Between a solar heater's tank and its two collectors, one rail crosses the roof frame. It holds the collectors' upper edges and stops the tank from sliding. Measure from its line of screws and from the channels' tops.

- Four channels, at ±200 and ±600 mm from its middle, each take one 5/16 UNC screw with a washer 50 × 50 × 8 under the head.
- Two spare holes of the same size, at ±798 mm, line up with the outer clamps at the collectors' lower edges.
- The collectors' upper edges stand 36 mm downhill. They are 80 ±0.5 thick, go in tilted, then slide sideways. An edge may sit up to 11 mm short of its place and must still be held.
- Wind lifts each collector's edge by 3100 N, up to 2900 N of it at one channel.
- Pipe unions at mid-length need 200 mm free, from 55 mm above the collectors' undersides.
- The tank's lower foot, at least 1000 mm long, pushes 2900 N downhill. Tank clamps begin 55 mm uphill.
- Salt air, 2,000 frames a year, one rail each.

One extruded section can grip the collectors on one side and stop the tank on the other. It is 6061-T6, sawn to 1650 mm, drilled, milled and anodised.

Downhill, a short foot and a top lip form a mouth 81 mm high. The thickest collector keeps 0.5 mm of play, which lets it tilt and slide. The web steps back 4 mm near the top, giving the tilted collector's upper corner room to lean. The lip's flat reaches 18 mm past the collector's stop, so it still covers 7 mm when the edge sits 11 mm short.

Wind pulls about 46 mm downhill of the screws. The square washer supports the 4.5 mm foot out to 25 mm, which leaves a lever of 21. The foot runs 40 mm uphill to bear against the tipping, and ends in a raised, sloping lip, 14 mm high, that stops the tank.

A cut-out 240 mm long, open at the top, clears the unions. Its R4 corners suit a milling cutter.

The model, in CadQuery:

```python
"""Tank rail."""

import cadquery as cq

CHANNEL_PITCH = 400
CHANNEL_X = [(i - 1.5) * CHANNEL_PITCH for i in range(4)]
OUTER_CLAMP_X = 798
HOLE_D = 9  # clearance for 5/16 UNC
COLLECTOR_T = 80
LIP_PLAY = 1  # under the tank rail's lip, where a collector goes in tilted
RAIL_L = 1650
WALL, EDGE_R = 4, 0.5
TANK_RAIL_H, FOOT_T, TOE_Y, HEEL_Y = 90, 4.5, -65, 40
WEB_Y, JOG_Z, JOG_H, LIP_Y, LIP_BEVEL = -36, 61, 6, -56, 2
LIP_Z = FOOT_T + COLLECTOR_T + LIP_PLAY
STOP_T, STOP_Z, STOP_REACH, STOP_H = 3.5, 7, 5, 14  # sloping lip for the tank's foot
CUTOUT_L, CUTOUT_Z, CUTOUT_R = 240, 53, 4
TANK_RAIL_HOLE_X = [-OUTER_CLAMP_X, *CHANNEL_X, OUTER_CLAMP_X]
TANK_RAIL_SECTION = [
    # wide foot and its sloping lip
    (TOE_Y, 0, EDGE_R), (HEEL_Y, 0, EDGE_R), (HEEL_Y, STOP_Z, 1),
    (HEEL_Y + STOP_REACH, STOP_Z + STOP_REACH, 1), (HEEL_Y + STOP_REACH - 2, STOP_H, 1),
    (HEEL_Y - STOP_T, STOP_Z + 1, 2), (HEEL_Y - STOP_T, FOOT_T, 1),
    # back of the web
    (WEB_Y + WALL, FOOT_T, 4), (WEB_Y + WALL, JOG_Z - 1, 1), (WEB_Y + 2 * WALL, JOG_Z + JOG_H - 1, 1),
    # top lip, bevelled to lead the collector in
    (WEB_Y + 2 * WALL, TANK_RAIL_H, EDGE_R), (LIP_Y, TANK_RAIL_H, EDGE_R),
    (LIP_Y + LIP_BEVEL, LIP_Z, 1), (WEB_Y + WALL, LIP_Z, 1),
    # front of the web, and short foot
    (WEB_Y + WALL, JOG_Z + JOG_H, 1), (WEB_Y, JOG_Z, 1), (WEB_Y, FOOT_T, 2), (TOE_Y, FOOT_T, 3.5)]


def section(corners):
    """A face with each corner rounded to its own radius."""
    points = [corner[:2] for corner in corners]
    face = cq.Sketch().polygon(points + points[:1])
    for u, v, radius in corners:
        if radius:
            face = face.vertices(cq.selectors.NearestToPointSelector((u, v, 0))).fillet(radius).reset()
    return face


def along_x(places):
    return [(x, 0) for x in places]


rail = cq.Workplane("YZ").placeSketch(section(TANK_RAIL_SECTION)).extrude(RAIL_L / 2, both=True)

# clears the corners where the collectors meet
cutout = (
    cq.Workplane("XZ", origin=(0, 0, TANK_RAIL_H))
    .rect(CUTOUT_L, 2 * (TANK_RAIL_H - CUTOUT_Z))
    .extrude(-TOE_Y)
    .edges("|Y")
    .fillet(CUTOUT_R)
)

result = (
    rail.cut(cutout)
    .copyWorkplane(cq.Workplane("XY", origin=(0, 0, TANK_RAIL_H)))
    .pushPoints(along_x(TANK_RAIL_HOLE_X))
    .hole(HOLE_D)
)
```
